Design the piece that closes the front of a hollow piston rod and carries its eye. Distances are from the rod's front face.

- Rod: 48 mm outside with 1 mm chamfer, a 41 mm bore 8 mm deep with a 0.5 mm chamfer at its mouth, an M40 × 1.5 thread to 22 mm, then a 38 mm bore. A screw inside comes as near as 40 mm.
- Eye: male M20 × 1.5. Its centre sits 54 mm ahead, its thread begins 31 mm behind that centre and its shank ends 78 mm behind it. A 10 mm locknut goes between eye and piece.
- Load: 10 kN, pushing and pulling.
- Oil inside the rod must not get out through the joint or the eye's thread.
- A fitter must be able to hold the rod with an open spanner.
- It is always outside, in coolant splash.

Coolant reaches this piece all its life, so it is turned from stainless 303, and only the 36 mm hexagon is milled. The hexagon is 11 mm high, on a 46 mm collar that seats on the rod. Pushing loads pass through this collar: about 276 mm² touches, or 36 MPa.

The M40 × 1.5 thread takes the pull. Ahead of it a 40.96 mm spigot centres the piece and holds an O-ring in a 2.65 mm groove.

The eye's shank reaches 24 mm behind the rod's face. The M20 thread therefore runs to 25.5 mm and its drill to 28.5 mm. The tail ends 35 mm behind the rod's face, which leaves a closed floor of 6.5 mm against the oil and stays 5 mm clear of the screw. At 30 mm diameter it keeps 5 mm of wall round the thread.

The floor of the 18.5 mm hole must be flat, as drawn. A common 118° drill at full diameter to 28.5 mm would run its point 5.6 mm deeper and leave only 0.9 mm. So its point stops at 28.5 mm, and a flat-bottomed drill squares the floor at that depth.

The part in FreeCAD (millimetres):

```python
"""Rod end piece."""

import FreeCAD as App
import Part
from FreeCAD import Vector
from math import cos, radians, sin, tan

FINE = 1.5  # pitch of the large threads
RELIEF_W = 3.15
LEAD_IN = 1
SLIP = 0.04
GLAND_W = 2.65
GLAND_DEPTH = 1.6
PLUG_COLLAR_D, PLUG_COLLAR_T, PLUG_HEX, PLUG_HEAD = 46, 1.5, 36, 12.5
PLUG_M, PLUG_PILOT_D, PLUG_PILOT_L, PLUG_THREAD_END, PLUG_TAIL_D, PLUG_L = 40, 41, 7, 22, 30, 35
EYE_M = 20
EYE_THREAD_L = 38


def boss(diameter, z0, z1):
    return Part.makeCylinder(diameter / 2, z1 - z0, Vector(0, 0, z0))


def groove(root, outside, z0, width):
    """A groove turned into an outside diameter."""
    return boss(outside + 1, z0, z0 + width).cut(boss(root, z0, z0 + width))


def gland(diameter, middle):
    return groove(diameter - 2 * GLAND_DEPTH, diameter, middle - GLAND_W / 2, GLAND_W)


def rims(part, *circles):
    """The round edges about the z axis with these diameters and heights."""
    edges = [e for e in part.Edges if isinstance(e.Curve, Part.Circle)]
    return [
        e for e in edges
        if any(abs(2 * e.Curve.Radius - d) < 0.001 and (e.Curve.Center - Vector(0, 0, z)).Length < 0.001
               for d, z in circles)
    ]


def hexagon(flats, z0, z1, turn=30):
    """A hexagon with its top corners turned off at 30 degrees."""
    height = z1 - z0
    cone = Part.makeCone(flats / 2 + height / tan(radians(30)), flats / 2, height, Vector(0, 0, z0))
    outline = Part.makePolygon(hex_outline(flats, z0, turn))
    prism = Part.Face(outline).extrude(Vector(0, 0, height))
    return prism.common(cone)


def hex_outline(flats, z, turn=30):
    radius = flats / 2 / cos(radians(30))
    points = [
        Vector(radius * cos(radians(turn + 60 * i)), radius * sin(radians(turn + 60 * i)), z)
        for i in range(6)
    ]
    return points + [points[0]]


plug = hexagon(PLUG_HEX, PLUG_COLLAR_T, PLUG_HEAD).multiFuse([
    boss(PLUG_COLLAR_D, 0, PLUG_COLLAR_T),
    boss(PLUG_PILOT_D - SLIP, -PLUG_PILOT_L, 0),
    boss(PLUG_M, -PLUG_THREAD_END, -PLUG_PILOT_L),
    boss(PLUG_TAIL_D, -PLUG_L, -PLUG_THREAD_END),
]).removeSplitter()
plug = plug.makeChamfer(
    LEAD_IN,
    rims(plug, (PLUG_M, -PLUG_THREAD_END), (PLUG_TAIL_D, -PLUG_L), (PLUG_COLLAR_D, PLUG_COLLAR_T)),
)
plug = plug.cut(gland(PLUG_PILOT_D, -PLUG_PILOT_L / 2))
plug = plug.cut(groove(PLUG_M - 1.5 * FINE, PLUG_M, -PLUG_PILOT_L - RELIEF_W, RELIEF_W))
plug = plug.cut(boss(EYE_M, PLUG_HEAD - EYE_THREAD_L, PLUG_HEAD))
plug = plug.cut(boss(EYE_M - FINE, PLUG_HEAD - EYE_THREAD_L - 2 * FINE, PLUG_HEAD))

result = plug.removeSplitter()
Part.show(result)
```
